One web stands in each side of a survey drone's pod, joins a lower tube (at -300 to -285) to an upper one (-157 to -142) and hangs both from the ends of two wing beams; heights are from the wing's chord plane, lengths from its leading edge. The tubes run from -704.5 to 509, frames cross at -700, -326.5, 180.5, 342 and 504.5, a tank wall at -44 is fixed to the web by a bracket that reaches 20 forward from the wall's front face at -46.7, with two M4 screws at -58.7, -236.5 and -184.5 high, and the beams' end faces, 20 wide and from -58 to -28 high, are centred at 195 and 327.5, between frame faces at 185 and 337.5 and under a wing whose underside is at -25. At 3.8 g the front beam takes 3.5 kN from each web, a hard landing pushes up 1.65 kN a side at -276 and up to 1.85 kN at 454, and 80 webs are needed a year.

A flat plate can be both girder web and hanger, so no joint is needed between those two. Laser-cut 6061 of 1.5 mm does it.

Four bays have crossed braces 14 mm wide. The brace in compression buckles, so the other must carry everything: in the second bay 1.65 kN x 279 / 128 over 21 mm² is 171 MPa, against a yield of 276. Full bands stay along both tubes for glue, and posts at least 14.5 mm wide stand at the frames.

The hanger rises to -26. Two 6.1 mm holes at each beam share the 3.5 kN: 1,750 N on 6 x 1.5 mm is 194 MPa of bearing. They are drilled for a close fit. Round 8 mm reliefs ease the corners where the hanger leaves the upper tube, and two 70 mm windows lighten it.

The part in build123d (millimetres):

```python
"""Girder web."""

import math
from collections import namedtuple
from functools import cache
from build123d import *

BOND = 0.2  # epoxy between a skin and what it is bonded to
SEAM = 0.1  # epoxy between two cut faces
PLY = 6
FRAME_T = 9
NOSE_FRAME_Y = -700
LONGERON, LONGERON_X, LONGERON_TOP, SILL_TOP = (20, 15, 1.2), 164, -285, -142  # the lower and the upper chord of each girder
GIRDER_T = 1.5
BRACE_W = 14
POST_W = 20
GIRDER_X = LONGERON_X + LONGERON[0] / 2 + SEAM
GIRDER_BOTTOM = LONGERON_TOP - LONGERON[1]
BRACKET = (20, 20, 2)
BRACKET_HOLE = 12
BRACKET_SIDE_BOLTS = (-26, 26)
FLOOR_Z = LONGERON_TOP + PLY
SEAT = (2 * GIRDER_X, 20, 30)
HANGER_TOP, HANGER_BOLT_Z, HANGER_HOLE_D, HANGER_WINDOW_D, RELIEF_D = -26, (-38, -52), 6.1, 70, 8  # each girder's web rises to the ends of both beams
TANK = (340, 375, 200)
SWELL = 3
LEGS = ((-276, -381), (454, -356))  # y and top face of the front and the rear pair
LEG_BEAM = (92, 35, 3)
MAIN_SPAR_Y = 195
REAR_SPAR_Y = 327.5
Z = Vector(0, 0, 1)
Bore = namedtuple("Bore", "at along d depth tap", defaults=[0])


def pin(start, along, d, length):
    return Solid.make_cylinder(d / 2, length, Plane(start, z_dir=along))


def drill(bores):
    """A tapped hole is drawn at its major diameter."""
    add([pin(Vector(b.at) - Vector(b.along), b.along, b.tap or b.d, b.depth + 1) for b in bores], mode=Mode.SUBTRACT)


def through_plate(points, d, thickness):
    return [Bore((x, y, thickness / 2), -Z, d, thickness + d / 2 + 1) for x, y in points]


def patch(x0, x1, y0, y1, radius=0, mode=Mode.ADD):
    with Locations(((x0 + x1) / 2, (y0 + y1) / 2)):
        if radius:
            RectangleRounded(abs(x1 - x0), abs(y1 - y0), radius, mode=mode)
        else:
            Rectangle(abs(x1 - x0), abs(y1 - y0), mode=mode)


def rounds(points, d, mode=Mode.SUBTRACT):
    with Locations(*points):
        Circle(d / 2, mode=mode)


LEG_FRAMES, LEG_WEBS = ([y + way * (LEG_BEAM[0] + FRAME_T) / 2 for (y, _), way in zip(LEGS, ways)] for ways in ((-1, 1), (1, -1)))
SEAT_FRAMES = [y + way * (SEAT[1] + FRAME_T) / 2 for y, way in ((MAIN_SPAR_Y, -1), (REAR_SPAR_Y, 1))]
FRAMES_Y = (NOSE_FRAME_Y, LEG_FRAMES[0], *SEAT_FRAMES, LEG_FRAMES[1])
TANK_FRONT = SEAT_FRAMES[1] - FRAME_T / 2 - BOND - TANK[1]
FUEL_WALL_Y, FUEL_BRACKET_Z = TANK_FRONT - SWELL - PLY / 2, (FLOOR_Z + SILL_TOP) / 2


def plate(sketch, thickness):
    extrude(sketch, amount=thickness / 2, both=True)


LONGERON_ENDS = (FRAMES_Y[0] - FRAME_T / 2, FRAMES_Y[-1] + FRAME_T / 2)


def braced_bay(*quad):
    """Four windows round two crossed braces."""
    points = [Vector(p) for p in quad]
    with BuildSketch() as bay:
        add(Face(Wire.make_polygon(points)))
        for a, b in zip(points, points[2:]):
            with Locations((a + b) / 2):
                Rectangle((b - a).length + 2 * BRACE_W, BRACE_W, rotation=math.degrees(math.atan2((b - a).Y, (b - a).X)), mode=Mode.SUBTRACT)
        fillet(bay.vertices(), 3)
    return bay.sketch


HANGER_BOLTS = [(y, z) for y in (MAIN_SPAR_Y, REAR_SPAR_Y) for z in HANGER_BOLT_Z]
GIRDER_BORES = through_plate(HANGER_BOLTS, HANGER_HOLE_D, GIRDER_T)


@cache
def make_girder_web():
    """Lap-bonded to longeron and sill, the lower and the upper tube. Its hanger is bolted to both wing beams. Drawn lying flat: X runs aft from the wing's leading edge, Y up from its chord plane."""
    low, high, half = LONGERON_TOP, SILL_TOP - LONGERON[1], POST_W / 2
    wall_front = FUEL_WALL_Y - PLY / 2
    bays = ((FRAMES_Y[0] + half, FRAMES_Y[1] - half), (FRAMES_Y[1] + half, wall_front - BRACKET[1] - 2), (FUEL_WALL_Y + half, FRAMES_Y[2] - half), (FRAMES_Y[3] + half, FRAMES_Y[4] - half))
    with BuildPart() as web:
        with BuildSketch() as outline:
            patch(*LONGERON_ENDS, GIRDER_BOTTOM, SILL_TOP)
            for y0, y1 in bays:
                add(braced_bay((y0, low), (y1, low), (y1, high), (y0, high)), mode=Mode.SUBTRACT)
            hanger = (SEAT_FRAMES[0] + FRAME_T / 2 + BOND, SEAT_FRAMES[1] - FRAME_T / 2 - BOND)
            patch(*hanger, high, HANGER_TOP, 3)
            rounds([(y, SILL_TOP + RELIEF_D / 2 - 0.5) for y in hanger], RELIEF_D)
            rounds([(sum(hanger) / 2, z) for z in ((low + high) / 2, (SILL_TOP + HANGER_TOP) / 2)], HANGER_WINDOW_D)
            rounds([(wall_front - BRACKET_HOLE, FUEL_BRACKET_Z + up) for up in BRACKET_SIDE_BOLTS], 4.5)
        plate(outline.sketch, GIRDER_T)
        drill(GIRDER_BORES)
    return web.part


result = make_girder_web()
```
